This gear takes the motor's torque to the hollow input sleeve of a robot's base reducer. Cables pass through its middle.

Datum: the sleeve's flange face, on the turning axis.

1. The sleeve has a flange 170 across, with a pilot 121.97 across that stands 9 mm above it. The flange can take threads 12 mm deep.
2. The motor pinion has 18 teeth of module 2.5 and 20 degrees. It runs 150 mm from the axis, from 2 mm below the datum to 22 above.
3. The housing's roof is 26 mm above the datum, and its wall at least 134 mm from the axis.
4. Torque is up to 400 N m in both directions, at up to 710 rpm, in grease.
5. Yearly need: 3,000.

The centre distance settles the teeth: 2 × 150 / 2.5 − 18 = 102. The gear is turned from 16MnCr5, hobbed and case-hardened, and its bore is ground to fit the pilot.

At 400 N m the tooth force is 400 / 0.1275 = 3.1 kN. On a face 20 mm wide that is 3,100 / (20 × 2.5) = 63 MPa before the tooth-form factor, which is modest for hardened teeth. The pinion is wider and overlaps the face by 2 mm at each side, so small errors in height don't matter.

The full 20 mm is needed only at the rim. Inside 220 mm the web is 10 thick, which saves mass and sinks the screw heads below the rim, clear of the roof. The rim keeps 14 mm under the tooth roots. Six M8 screws on a 148 mm circle each see 400 / (6 × 0.074) = 900 N, which friction under the clamped web holds.

CAD program (CadQuery, mm):

```python
"""Centre gear. Z is the turning axis and points up; the datum, the sleeve's flange face, lies at Z = 336."""

import math
import cadquery as cq

LEAD_IN = 0.5
CLEAR = {8: 9}
PRESSURE = math.radians(20)  # of gear teeth and splines

MODULE, COUNT, BACKLASH = 2.5, 102, 0.15
START, SEAT, END = 336, 346, 356
PITCH_RADIUS = MODULE * COUNT / 2
TIP_RADIUS = MODULE * (COUNT + 2) / 2
BORE_RADIUS, RECESS_RADIUS = 122 / 2, 220 / 2
SCREWS, SCREW_PCD = 6, 148


def polar(radius, degrees):
    return (radius * math.cos(math.radians(degrees)), radius * math.sin(math.radians(degrees)))


def half_tooth(r):
    """Degrees from a tooth's middle to its flank, at this radius."""
    roll = math.acos(PITCH_RADIUS * math.cos(PRESSURE) / r)
    return math.degrees(
        (math.pi * MODULE / 2 - BACKLASH) / (2 * PITCH_RADIUS)
        + math.tan(PRESSURE) - PRESSURE - math.tan(roll) + roll
    )


def tooth_gaps():
    """Involute spur teeth of 20 degrees; one tooth points along +X."""
    root, tip = PITCH_RADIUS - 1.25 * MODULE, TIP_RADIUS + 0.4
    mid = 0.55 * root + 0.45 * tip

    def flank(r, middle, side):
        return polar(r, middle + side * (180 / COUNT - half_tooth(r)))

    gaps = cq.Workplane("XY", origin=(0, 0, START))
    for k in range(COUNT):
        middle = 360 * (k + 0.5) / COUNT
        gaps = (
            gaps.moveTo(*flank(root, middle, -1))
            .threePointArc(flank(mid, middle, -1), flank(tip, middle, -1))
            .lineTo(*flank(tip, middle, 1))
            .threePointArc(flank(mid, middle, 1), flank(root, middle, 1))
            .close()
        )
    return gaps.extrude(END - START)


# Half section (radius, height), with a lead-in on every edge that stands out
blank = (
    cq.Workplane("XZ")
    .polyline([
        (TIP_RADIUS - LEAD_IN, START),
        (TIP_RADIUS, START + LEAD_IN),
        (TIP_RADIUS, END - LEAD_IN),
        (TIP_RADIUS - LEAD_IN, END),
        (RECESS_RADIUS + LEAD_IN, END),
        (RECESS_RADIUS, END - LEAD_IN),
        (RECESS_RADIUS, SEAT),
        (BORE_RADIUS + LEAD_IN, SEAT),
        (BORE_RADIUS, SEAT - LEAD_IN),
        (BORE_RADIUS, START + LEAD_IN),
        (BORE_RADIUS + LEAD_IN, START),
    ])
    .close()
    .revolve(360, (0, 0, 0), (0, 1, 0))
)

# The bolt circle straddles the X axis
screws = (
    cq.Workplane("XY", origin=(0, 0, START - 1))
    .polarArray(SCREW_PCD / 2, 180 / SCREWS, 360, SCREWS)
    .circle(CLEAR[8] / 2)
    .extrude(SEAT - START + 2)
)

result = blank.cut(screws).cut(tooth_gaps())
```
